Four folding implements turn on this pivot, which crosses a channel handle 12.5 mm wide outside, with 0.8 mm walls. All the holes are 4.0 mm.

Implements and washers form a solid stack of 10.8 mm in the 10.9 mm between the walls. An assembler must be able to remove that side play without selecting pieces, and the owner must be able to take up wear later; allow 0.2 mm for it. The near end receives a bought M2.5 x 4 truss-head screw, 5.7 mm across, with threadlocker.

The worst load is 400 N from the cap lifter, centred 4.5 mm from the middle of the far wall. Heads may stand 2 mm proud of the walls. It works in damp and grit. Yearly need: 200,000.

If the post were as long as the handle is wide, the screw would tighten on its end and leave the stack loose. I make the shank 12.2 mm, 0.3 mm short, so the screw pulls the walls in instead. The first 0.1 mm closes the play, in about a quarter turn, and 0.2 mm remains for wear.

The shank is 3.9 mm. As a beam 11.7 mm long it sees 400 × 4.5 × 7.2 / 11.7, about 1,100 N mm, or 190 MPa where it is still solid. Stainless 420, cold headed and then hardened, carries that and resists wear from the blades.

The near end is drilled 6.3 mm deep and tapped for 4.8 mm, so the 4 mm screw can't bottom. The far end has a domed head that matches the screw's, 5.7 mm across and 1.5 mm high. Its 2 mm hexagon socket lets a key hold the post while the screw is set. A 0.15 mm chamfer leads it through the stack.

The model, in FreeCAD:

```python
"""Short post."""

import math

import FreeCAD as App
import Part
from FreeCAD import Vector

POST_D = 3.9
POST_EDGE = 0.15
TAKE_UP = 0.3  # the post is so much shorter than the handle is wide: its screw draws the walls onto their solid stack, and threadlocker keeps the setting
SOCKET, SOCKET_DEPTH = 2, 1.2  # hexagon in the post's head, for a 2 mm key to ISO 2936
SCREW_D = 2.5
SCREW_PITCH = 0.45
TAP_DEPTH = 4.8
DRILL_DEPTH = 6.3
CAP_D, CAP_H, CAP_RIM = 5.7, 1.5, 0.4  # truss head to JIS B 1111; the post's head matches it
WIDTH = 12.5


def domed_pin(diameter, length):
    """A domed head on z = 0 with its shank below."""
    rise = CAP_H - CAP_RIM
    dome_r = ((CAP_D / 2) ** 2 + rise**2) / (2 * rise)
    half_angle = math.atan2(rise, CAP_D / 2)
    dome_mid = Vector(dome_r * math.sin(half_angle), 0, CAP_H - dome_r * (1 - math.cos(half_angle)))
    top = Vector(0, 0, CAP_H)
    rim = Vector(CAP_D / 2, 0, CAP_RIM)
    outline = Part.makePolygon([
        top,
        Vector(0, 0, -length),
        Vector(diameter / 2 - POST_EDGE, 0, -length),
        Vector(diameter / 2, 0, POST_EDGE - length),
        Vector(diameter / 2, 0, 0),
        Vector(CAP_D / 2, 0, 0),
        rim,
    ])
    dome = Part.Arc(rim, dome_mid, top).toShape()
    profile = Part.Face(Part.Wire(outline.Edges + [dome]))
    return profile.revolve(Vector(0, 0, 0), Vector(0, 0, 1), 360)


grip = WIDTH - TAKE_UP

socket_r = SOCKET / math.cos(math.pi / 6) / 2
corners = [
    Vector(socket_r * math.cos(i * math.pi / 3), socket_r * math.sin(i * math.pi / 3), CAP_H)
    for i in range(6)
]
socket = Part.Face(Part.makePolygon(corners + corners[:1])).extrude(Vector(0, 0, -SOCKET_DEPTH))
tap = Part.makeCylinder(SCREW_D / 2, TAP_DEPTH, Vector(0, 0, -grip))
drill = Part.makeCylinder((SCREW_D - SCREW_PITCH) / 2, DRILL_DEPTH, Vector(0, 0, -grip))

result = domed_pin(POST_D, grip).cut(socket).cut(tap).cut(drill)
Part.show(result)
```
